Close the rear of a drone's body, from its last frame down to the tail boom. Axes: x forward, z up from the boom's axis.

- Bond face: the last frame's rear face at x = -570. The body there is 86 wide, from z = 24.5 to -70.
- A raised antenna fairing ends just ahead of the joint, about 50 wide, with its top at z = 46; continue its line and fade it out.
- The boom, 30 in diameter, passes through on the axis.
- An arresting hook hangs below: its bracket and side rails start at the frame, between z = -20 and -57, and reach y = ±26. Its spring coils, 15.6 in outer radius, lie about x = -648, z = -35. The hook swings 60° down and must stay free.
- The hook's pull goes into the frame, not into this piece. Airflow, rain, sun.
- 60 pieces a year.

This is a fairing, so it needs a smooth outside, a good bond face and a wide opening below. I print it in ASA, which stands sun, and paint it. It stands on its front flange. The cavity ends 72 mm up in a flat wall round the boom's hole, which overhangs by about 8 mm, so it is printed on support that comes out through the opening below.

The body tapers over 120 mm to 35 mm wide at the boom. The walls thin to 1.6 mm in the middle of its length, and to 1.2 mm in the raised part. The flange's opening is 68 x 80 mm, which leaves about 9 mm to bond at each side. At the sides that opening runs straight back until it meets the tapering wall, so the flange has no separate inner step there. Only the raised part has one: a wall 3 mm thick closes its front.

The boom's hole is 30.3 mm. Underneath, a slot 52.8 mm wide is open from 8 mm behind the joint to the rear end, 0.4 mm a side clear of the rails. Its roof is at z = -17, and the coils reach z = -19.4, so they have 2.4 mm to open. The closed ring ahead of the slot keeps the bond face whole.

The model, in build123d:

```python
"""Tail cone."""

import math
from bisect import bisect
from functools import cache
from build123d import *

GLUE = 0.1
POD_WALL = 1.6
CROWN = 3  # deck and belly fall away from the middle by this angle, in degrees
NOSE_TIP, NOSE_JOINT, CONE_JOINT, CONE_END = 369, 156, -570, -690
POD_ROWS = [  # x, half width, top, bottom, upper corner (across, high), lower corner (across, high), bulge, chine
    (CONE_END, 17.5, 18, -18, 16.5, 16, 16.5, 16, 0, 1),
    (-660, 21, 20, -21, 17, 17, 19, 18, 0, 1),
    (-635, 26, 22, -28, 15, 15, 22, 22, 0, 4),
    (-612, 32, 23, -42, 14, 14, 24, 24, 0, 9),
    (-595, 36, 23.5, -55, 13, 13, 25, 25, 0, 14),
    (CONE_JOINT, 43, 24.5, -70, 12, 12, 26, 26, 0, 18),
    (-500, 62, 28, -107, 14, 13, 30, 28, 0, 24),
    (-430, 79, 32, -139, 20, 16, 32, 30, 0, 28),
    (-375, 88, 36, -157, 26, 20, 31, 30, 3, 29),
    (-335, 92, 41, -159, 30, 24, 30, 30, 10, 29),
    (-310, 92, 46, -159, 30, 24, 30, 30, 10, 29),
    (-283, 92, 63, -159, 24, 22, 30, 30, 10, 29),
    (-224, 92, 78, -159, 20, 20, 30, 30, 10, 29),
    (-90, 92, 86, -159, 20, 20, 30, 30, 10, 29),
    (30, 92, 87, -159, 20, 20, 30, 30, 10, 29),
    (NOSE_JOINT, 88, 88, -156, 21, 21, 31, 31, 10, 27),
    (200, 85, 87, -150, 34, 38, 42, 44, 7, 22),
    (250, 79, 79, -137, 58, 72, 60, 72, 1, 14),
    (290, 69, 61, -119, 61, 76, 61, 76, 0, 6),
    (325, 53, 30, -92, 49, 53, 49, 53, 0, 2),
    (350, 35, 0, -65, 32.5, 28, 32.5, 28, 0, 1),
    (364, 17, -17, -46, 16, 12.5, 16, 12.5, 0, 0.4),
    (NOSE_TIP, 2, -29, -33, 1.8, 1.6, 1.8, 1.6, 0, 0.1),
]
HUMP_BASE, HUMP_WALL = 16, 1.2
HUMP_ROWS = [(-642, 5, 20), (-620, 14, 32), (-598, 20, 41), (-565, 26, 47), (-505, 34, 54), (-447, 38, 53),
             (-393, 38, 47), (-340, 33, 44), (-305, 24, 43)]  # x, half width, top
REAR_RAIL_Y = 22
REAR_RAIL_T = 4
BOOM_D = 30
KEEL_W = 2 * REAR_RAIL_Y


def outline(points):
    """A face through corners (x, y), or (x, y, radius) where they are rounded."""
    corners = []
    for before, here, after in zip([points[-1], *points], points, [*points[1:], points[0]]):
        p, r = Vector(*here[:2]), here[2] if len(here) > 2 else 0
        u, v = (Vector(*before[:2]) - p).normalized(), (Vector(*after[:2]) - p).normalized()
        half = math.radians(u.get_angle(v)) / 2
        corners.append([p + u * (r / math.tan(half)), p + (u + v).normalized() * (r / math.sin(half) - r), p + v * (r / math.tan(half))] if r else [p])
    arcs = [Edge.make_three_point_arc(*c) for c in corners if len(c) == 3]
    lines = [Edge.make_line(a[-1], b[0]) for a, b in zip(corners, [*corners[1:], corners[0]]) if (a[-1] - b[0]).length > 1e-6]
    face = Face(Wire(arcs + lines))
    return face if face.normal_at().Z > 0 else -face


def patch(x0, x1, y0, y1, r=0):
    return outline([(x0, y0, r), (x1, y0, r), (x1, y1, r), (x0, y1, r)])


def block(x0, x1, y0, y1, z0, z1):
    return Solid.make_box(abs(x1 - x0), abs(y1 - y0), abs(z1 - z0), Plane((min(x0, x1), min(y0, y1), min(z0, z1))))


def rod(d, start, end):
    return Solid.make_cylinder(d / 2, (Vector(end) - Vector(start)).length, Plane(origin=start, z_dir=Vector(end) - Vector(start)))


def between(rows, x):
    """The row at x, on straight lines through the given rows."""
    k = min(max(bisect([r[0] for r in rows], x) - 1, 0), len(rows) - 2)
    t = (x - rows[k][0]) / (rows[k + 1][0] - rows[k][0])
    return [a + (b - a) * t for a, b in zip(rows[k][1:], rows[k + 1][1:])]


def faired(rows, x):
    """The row at x, on smooth curves that pass through the given rows and never overshoot them."""
    if not rows[0][0] < x < rows[-1][0]:
        return between(rows, x)
    k = bisect([r[0] for r in rows], x) - 1
    h = rows[k + 1][0] - rows[k][0]
    t = (x - rows[k][0]) / h

    def slope(i, c):
        p, q = ((rows[j + 1][c] - rows[j][c]) / (rows[j + 1][0] - rows[j][0]) for j in (max(i - 1, 0), min(i, len(rows) - 2)))
        return 2 * p * q / (p + q) if p * q > 0 else 0

    return [(1 + 2 * t) * (1 - t) ** 2 * rows[k][c] + t * (1 - t) ** 2 * h * slope(k, c) + t * t * (3 - 2 * t) * rows[k + 1][c]
            + t * t * (t - 1) * h * slope(k + 1, c) for c in range(1, len(rows[0]))]


def steps(a, b, count):
    return [a + (b - a) * k / count for k in range(count + 1)]


def quarter(a, corner, b):
    """The poles of a quarter ellipse from a to b."""
    pull = 4 / 3 * math.tan(math.pi / 8)
    return [a, a + (corner - a) * pull, b + (corner - b) * pull, b]


def chain(runs):
    """A wire of lines (two points) and Bezier curves (more)."""
    return Wire([Edge.make_line(*r) if len(r) == 2 else Edge.make_bezier(*r) for r in runs])


def both_sides(runs):
    return [*runs, *([Vector(p.X, -p.Y, p.Z) for p in reversed(r)] for r in reversed(runs))]


def pod_row(x, inset=0):
    """The pod's sizes at x, inset square to the skin."""
    def girth(v):
        return -math.sqrt(NOSE_TIP + 0.1 - min(v, NOSE_TIP))

    rows = [(girth(r[0]), *r[1:]) for r in POD_ROWS]
    row, behind, ahead = (faired(rows, girth(x + dx)) for dx in (0, -1, 1))
    half, top, bottom = (row[i] - sign * inset * math.hypot(1, (ahead[i] - behind[i]) / 2) for i, sign in enumerate((1, 1, -1)))
    shrink = max(inset, row[0] - half)
    return half, top, bottom, *(r - (shrink if x > NOSE_JOINT else inset) for r in row[3:7]), *row[7:]


def pod_runs(x, inset=0):
    """The left half of the pod's section: deck, shoulder, side, bulge, bilge and belly."""
    half, top, bottom, upper_y, upper_z, lower_y, lower_z, bulge, chine = pod_row(x, inset)
    fall, wide = math.tan(math.radians(CROWN)), half + bulge
    high, low = top - half * fall, bottom + wide * fall
    fit = min(1, 0.95 * (high - low) / (upper_z + lower_z + chine))
    upper_y, lower_y = min(upper_y, 0.96 * half), min(lower_y, 0.96 * wide)

    def p(y, z):
        return Vector(x, y, z)

    shoulder = quarter(p(half - upper_y, high + upper_y * fall), p(half, high), p(half, high - upper_z * fit))
    bilge = quarter(p(wide, low + lower_z * fit), p(wide, low), p(wide - lower_y, low - lower_y * fall))
    knee, rise = bilge[0].Z, chine * fit
    swell = [p(half, knee + rise), p(half + bulge / 2, knee + rise * 2 / 3), p(wide, knee + rise / 3), bilge[0]]
    return [[p(0, top), shoulder[0]], shoulder, [shoulder[-1], swell[0]], swell, bilge, [bilge[-1], p(0, bottom)]]


@cache
def pod_body(x0, x1, inset=0):
    """The pod from x0 to x1. All lofts share their stations, so that neighbours meet."""
    stations = list(range(10 * (math.floor(x0 / 10) - 2), min(10 * (math.ceil(x1 / 10) + 2), 320) + 1, 10))
    if x1 > stations[-1]:
        stations += [NOSE_TIP - u * u for u in steps(7, math.sqrt(NOSE_TIP - x1) + 0.3, 8)[1:]]
    return Solid.make_loft([chain(both_sides(pod_runs(x, inset))) for x in stations]) & block(x0, x1 + 2 * (x1 > 320), -150, 150, -200, 150)


def dome(x, half, top, base):
    return quarter(Vector(x, 0, top), Vector(x, half, top), Vector(x, half, base))


@cache
def hump_body(inset=0):
    sections = []
    for x in steps(HUMP_ROWS[0][0] + 12 * bool(inset), HUMP_ROWS[-1][0] - 8 * bool(inset), 22):
        half, top = faired(HUMP_ROWS, x)
        left, right = both_sides([dome(x, half - inset, top - inset, HUMP_BASE - inset)])
        sections.append(chain([left, [left[-1], right[0]], right]))
    return Solid.make_loft(sections)


with BuildPart() as cone:
    add([pod_body(CONE_END, CONE_JOINT + 4), hump_body()])
    flange = Plane.YZ.offset(CONE_JOINT) * patch(-34, 34, -61, 19, 16)  # its opening
    add([pod_body(CONE_END + 48, CONE_JOINT + 1, POD_WALL) & Solid.extrude(flange, (-100, 0, 0)), hump_body(HUMP_WALL) & block(-700, CONE_JOINT - 3, -60, 60, 0, 80)], mode=Mode.SUBTRACT)
    split(bisect_by=Plane.YZ.offset(CONE_JOINT - GLUE), keep=Keep.BOTTOM)
    add(rod(BOOM_D + 3 * GLUE, (CONE_END - 1, 0, 0), (CONE_JOINT, 0, 0)), mode=Mode.SUBTRACT)
    add(block(CONE_END - 1, CONE_JOINT - 8, -KEEL_W / 2 - REAR_RAIL_T - 0.4, KEEL_W / 2 + REAR_RAIL_T + 0.4, -90, -17), mode=Mode.SUBTRACT)  # clears the springs as they open

result = cone.part
```
